This part closes the near flank of a driverless pallet truck's drive frame and carries one post of its sensor mast: about 35 kg, centred 650 mm above and about 200 mm fork-side of four M12 screws on a 60 x 116 mm pattern at x = 67, z = 855, with cables passing through the pattern's middle. With x from the frame wall's fork-side face and z from the floor, it joins that 12 mm wall, a deck with its top at z = 955 reaching x = 118, a tie plate at z = 350 reaching x = 182 and a foot plate at z = 150 reaching x = 247. A guard round the caster is welded to its outer face and ends at x = 118. The hood sits inside its rear edge, with a rim that runs from x = 218, z = 210 up to x = 120, z = 960, and the bumper's cowl, from z = 98 to 231, wraps its lower end. A pin with a 25 mm head must go in at x = 57, z = 193, a caster (100 mm wheel, 30 mm trail, swivel at x = 62 and 42 mm inboard) must turn freely, and controllers and pump behind shed heat to the room; we need 150 a year.

Everything it joins meets it edge-on, so a flat plate welded to wall, deck, tie plate and foot plate does the job. I take 8 mm S355, laser-cut with all its openings in one pass.

A 1 g jolt on the mast gives 35 kg x 9.81 x 0.65 m = 223 Nm, and its weight, 0.2 m toward the forks, adds 69 Nm. Over the pattern's 116 mm height those 292 Nm are 2.5 kN per pair of screws, which 8 mm plate carries easily. The screws pass 13.5 mm holes round a 40 mm cable hole.

The pin goes in through a 32 mm hole. Over the caster the lower edge stays up at z = 150, and steps down to z = 100 only beyond x = 110, with a rounded corner where the wheel swings past.

For heat there are two groups of 10 mm slots, four low at z = 296 and six high at z = 692. Together they open about 73 cm², so warm air can rise out and draw cool air in below.

The model, in FreeCAD:

```python
"""Near side plate. x is 408 more here than in the brief: the wall's fork-side face is at x = 408. z is from the floor."""

import math
import FreeCAD as App
import Part
from FreeCAD import Vector

SIDES = (-1, 1)  # near, far
CLEAR = {3: 3.4, 4: 4.5, 5: 5.5, 6: 6.6, 8: 9, 10: 11, 12: 13.5}
MOUNT_WAY = 40
LEVER_FOOT = (465, 193)
TOOL_WAY = 32
FRAME_T = 8
FRAME_TOP = 955
WALL_X, WALL_T = 420, 12  # the wall's face under the hood
SIDE_X, DECK_END = WALL_X - WALL_T, 526
FOOT_Z = 150
LOUVRES = [(474, 692, 64, 6), (498, 296, 92, 4)]  # middle x and z, length, number
LOUVRE_W, LOUVRE_PITCH, LOUVRE_SLANT = 10, 19, -7
GUARD_X1 = 526
CASTER_WAY_R = 30
COWL_Z0 = 98
COWL_Z1 = 231
MOUNT = (475, 855)
MOUNT_HOLES = (60, 116)
CHARGER, CHARGER_HOLES = (520, 480), 130


def grid(size, middle=(0, 0)):
    return [(middle[0] + a * size[0] / 2, middle[1] + b * size[1] / 2) for a in SIDES for b in SIDES]


def rounded(corners):
    """A closed wire through corners (x, z) on the plate's near face; a corner (x, z, r) is rounded."""
    points, stops = [Vector(c[0], -FRAME_T / 2, c[1]) for c in corners], []
    for k, corner in enumerate(corners):
        p = points[k]
        if len(corner) < 3:
            stops.append((p, None, p))
            continue
        a, b = (points[k - 1] - p).normalize(), (points[(k + 1) % len(points)] - p).normalize()
        half, r = math.acos(a.dot(b)) / 2, corner[2]
        stops.append((p + a * (r / math.tan(half)), p + (a + b).normalize() * (r / math.sin(half) - r), p + b * (r / math.tan(half))))
    edges = []
    for k, (start, middle, end) in enumerate(stops):
        if middle is not None:
            edges.append(Part.Arc(start, middle, end).toShape())
        following = stops[(k + 1) % len(stops)][0]
        if (following - end).Length > 1e-6:
            edges.append(Part.LineSegment(end, following).toShape())
    return Part.Wire(edges)


def outline(*corners):
    """A plate whose corners (x, z, r) are rounded."""
    return Part.Face(rounded(corners)).extrude(Vector(0, FRAME_T, 0))


def holes(d, *centres):
    """Round holes of one diameter."""
    return [Part.makeCylinder(d / 2, FRAME_T, Vector(x, -FRAME_T / 2, z), Vector(0, 1, 0)) for x, z in centres]


def slot(x, z, length, width, slant):
    """A slot with round ends, length over all."""
    angle = math.radians(slant)
    along = Vector(math.cos(angle), 0, math.sin(angle))
    across = Vector(-math.sin(angle), 0, math.cos(angle)) * (width / 2)
    middle = Vector(x, -FRAME_T / 2, z)
    a, b = middle - along * ((length - width) / 2), middle + along * ((length - width) / 2)
    wire = Part.Wire([
        Part.LineSegment(a - across, b - across).toShape(),
        Part.Arc(b - across, b + along * (width / 2), b + across).toShape(),
        Part.LineSegment(b + across, a + across).toShape(),
        Part.Arc(a + across, a - along * (width / 2), a - across).toShape(),
    ])
    return Part.Face(wire).extrude(Vector(0, FRAME_T, 0))


CHARGER_SCREWS = [(CHARGER[0], CHARGER[1] + s * CHARGER_HOLES / 2) for s in SIDES]
far = False

step, end = GUARD_X1 - 8, 655
plate = outline((SIDE_X, FOOT_Z), (step, FOOT_Z, 20), (step, COWL_Z0 + 2, CASTER_WAY_R), (end, COWL_Z0 + 2, 8), (end, COWL_Z1 - 5, 4), (718, COWL_Z1 - 5), (718, COWL_Z1 + 3),
                (640, 298, 30), (636, 600, 1400), (538, 895, 120), (DECK_END + 4, FRAME_TOP), (SIDE_X, FRAME_TOP))
cuts = []
for x, z, length, count in LOUVRES:
    for k in range(count):
        cuts.append(slot(x, z + (k - (count - 1) / 2) * LOUVRE_PITCH, length, LOUVRE_W, LOUVRE_SLANT))
cuts += holes(TOOL_WAY, LEVER_FOOT)  # the lever's pin goes in here
cuts += holes(CLEAR[12], *grid(MOUNT_HOLES, MOUNT))
cuts += holes(MOUNT_WAY, MOUNT)
if far:  # charging contacts
    cuts += holes(6, *CHARGER_SCREWS)
    cuts += holes(32, CHARGER)

result = plate.cut(cuts)
Part.show(result)
```
